A bought caster with an M12 × 20 threaded stem has to be carried below a horizontal stainless tube, 25 square with a 2 mm wall, at the front of a patient transfer aid. We need 600 of the connecting pieces a year.

Take the caster's seat as zero, with heights upward along the swivel axis. The tube's underside is at 20.5 and its top at 45.5. An 18 mm hole runs through both walls on the axis. The stem's hexagon, 19 across flats, is tightened against the seat. The floor is 105 below.

The caster pushes up with as much as 350 N, 20 mm off the swivel axis, and sideways at the floor with about half of that. A plastic cover leaves a slot 38 wide around the axis, and 8 mm above the tube. Floors get mopped.

The piece has to hold a thread square to the tube and resist being levered over. Sideways, 175 N acts 125.5 below the tube's underside, and the upward push acts 20 off the axis: 22 + 7 = 29 N m. A boss on the lower wall alone would bend that wall. So a 17.8 spigot passes through both walls, and their 23 mm spacing takes the moment as a couple of about 1,260 N.

It is turned from 304 bar, which welds to the tube and stands the mopping. The body is 30 across, inside the 38 slot. After its chamfer it leaves a 28 mm seat, wider than the hexagon's corners at 22. Its shoulder meets the tube at 20.5, and the spigot ends 1.5 proud of the upper wall, for a total length of 47.

The M12 thread is 24 deep for the 20 mm stem, and the tap drill runs right through. Seat and thread are cut in one chucking, so that the swivel axis is square to the seat.

The part in FreeCAD (millimetres):

```python
"""Caster boss. Its underside is the caster's seat, tapped M12; the tap drill runs through."""

import FreeCAD as App
import Part
from FreeCAD import Vector

BOW_SIDE = 25
BOW_Z = 138
CASTER_H = 105
BOSS_D, BOSS_SPIGOT, BOSS_PROUD, BOSS_THREAD = 30, 18, 1.5, 24
STEM_D = 12


def turned_part(corners):
    """A solid turned about z from corners (r, z)."""
    points = [Vector(r, 0, z) for r, z in corners]
    face = Part.Face(Part.makePolygon(points + points[:1]))
    return face.revolve(Vector(0, 0, 0), Vector(0, 0, 1), 360)


BOSS_SHOULDER = BOW_Z - BOW_SIDE / 2 - CASTER_H
BOSS_L = BOSS_SHOULDER + BOW_SIDE + BOSS_PROUD
BOSS_FIT, BOSS_CHAMFER, BOSS_LEAD = BOSS_SPIGOT - 0.2, 1, 0.5

body, spigot, tapped, core, c = BOSS_D / 2, BOSS_FIT / 2, STEM_D / 2, 10.2 / 2, BOSS_CHAMFER

result = turned_part([(tapped + BOSS_LEAD, 0), (body - c, 0), (body, c), (body, BOSS_SHOULDER), (spigot, BOSS_SHOULDER), (spigot, BOSS_L - c),
                    (spigot - c, BOSS_L), (core, BOSS_L), (core, BOSS_THREAD), (tapped, BOSS_THREAD), (tapped, BOSS_LEAD)])
Part.show(result)
```
